Design the deck of a band saw's welded steel base. It carries the machine's bed and leads coolant and chips to a tray. Datum: middle of the base's rear face, x to the right seen from behind, y forwards.

- Walls: x = -545 to 545, y = 5 to 495. A partition at x = -190 and a web at x = 350 support it.
- Bed, on 12 mm pads: M12 bolts from below at x = -140 and 245, y = 184 and 290. Head, vise and bar bring about (181 + 94 + 250) x 9.81 = 5.2 kN.
- Outfeed table: M10 screws from above at x = -125 and 136, y = 398.5.
- Tubes for hoses stand on top: bore 52 at (-286, 45); bore 37 at (489, 35), (505, 466) and (355, 466).
- Posts for roller and switches stand on plain areas.
- The tray below spans x = -528 to -191, y = 303 to 478. It must lift out upwards after sliding towards the outer corner. A drip strip, 3 mm thick and 20 mm high, is welded under the deck, flush with the two edges over the tray.

400 a year.

The deck is a single 10 mm plate of S235 that fills the space between the walls, 1,090 x 490 mm. It is laser cut and welded in, and the screws that pass through it are set in sealant, so coolant can leave it only where it should.

That place is the front left corner, which is cut away by 345 x 183 mm. The opening is 8 mm larger than the tray each way, so the tray can be lifted through it. Pushed back, the tray reaches 9 mm under both edges and catches what runs off them. The drip strip keeps coolant from creeping further along the deck's underside.

The thickness serves the screws as well as the bed. An M10 thread gets six turns in 10 mm, so the outfeed table is screwed down from above without nuts. The bed's bolts pass through 13.5 mm holes, with 1.5 mm of play to line up with the casting.

The four holes for hoses and cables have the same bore as the tubes above them, 52 and 37 mm. A plastic lining can then run straight through tube and plate.

The part in build123d (millimetres):

```python
"""Deck."""

from build123d import *

BASE_W, BASE_D, WALL = 1100, 500, 5
DECK_T = 10
SIDE_X = BASE_W / 2
INNER_X, INNER_Y = SIDE_X - WALL, BASE_D - WALL
WELL_Y, WELL_X, WELL_R = 312, -200, 6
HOSE_TUBE_AT, CABLE_TUBE_AT = (-286, 45), (489, 35)
LIFT_TUBE_AT, VISE_TUBE_AT = (505, 466), (355, 466)
SMALL_TUBES = (CABLE_TUBE_AT, LIFT_TUBE_AT, VISE_TUBE_AT)
HOSE_TUBE_D = 57
CABLE_TUBE_D = 42
TUBE_WALL = 2.5
COLUMN_Y = 237
BED_BOLTS = [(x, y) for x in (-140, 245) for y in (-53, 53)]
OUTFEED_Y0 = 357
OUTFEED_Y1 = 440
OUTFEED_BOLTS = (-125, 136)
X, Y, Z = Vector(1, 0, 0), Vector(0, 1, 0), Vector(0, 0, 1)
CUT = Mode.SUBTRACT
ON_BASE = (Align.CENTER, Align.CENTER, Align.MIN)


def facing(at, way, x=None):
    """A place whose z axis points along way."""
    way = Vector(way).normalized()
    across = Y if abs(way.X) > 0.9 else X
    return Location(Plane(Vector(at), x_dir=x or across - way * way.dot(across), z_dir=way))


def bosses(d, places, way, length, mode=Mode.ADD):
    with Locations(*[facing(p, way) for p in places]):
        Cylinder(d / 2, length, align=ON_BASE, mode=mode)


def holes(d, places, way, depth):
    bosses(d, places, way, depth, CUT)


def outline(points, plane=Plane.XY):
    """A closed sketch through (u, v) or (u, v, corner radius)."""
    with BuildSketch(plane) as sketch:
        Polygon(*[p[:2] for p in points], align=None)
        for u, v, radius in (p for p in points if len(p) == 3 and p[2]):
            fillet(sketch.vertices().sort_by_distance((u, v, 0))[0], radius)
    return sketch.sketch


def prism(points, axis, start, end, mode=Mode.ADD):
    """An outline in (y, z), (x, z) or (x, y), extruded along "x", "y" or "z"."""
    plane, way = {"x": (Plane.YZ.offset(start), X), "y": (Plane.XZ.offset(-start), Y), "z": (Plane.XY.offset(start), Z)}[axis]
    extrude(outline(points, plane), end - start, dir=way, mode=mode)


OUTFEED_Y = (OUTFEED_Y0 + OUTFEED_Y1) / 2

with BuildPart() as part:
    prism([(-INNER_X, WALL), (INNER_X, WALL), (INNER_X, INNER_Y), (WELL_X, INNER_Y), (WELL_X, WELL_Y, WELL_R), (-INNER_X, WELL_Y)], "z", 0, DECK_T)
    holes(HOSE_TUBE_D - 2 * TUBE_WALL, [(*HOSE_TUBE_AT, 0)], Z, DECK_T)
    holes(CABLE_TUBE_D - 2 * TUBE_WALL, [(*at, 0) for at in SMALL_TUBES], Z, DECK_T)
    holes(13.5, [(x, COLUMN_Y + y, 0) for x, y in BED_BOLTS], Z, DECK_T)
    holes(10, [(x, OUTFEED_Y, 0) for x in OUTFEED_BOLTS], Z, DECK_T)

result = part.part
```
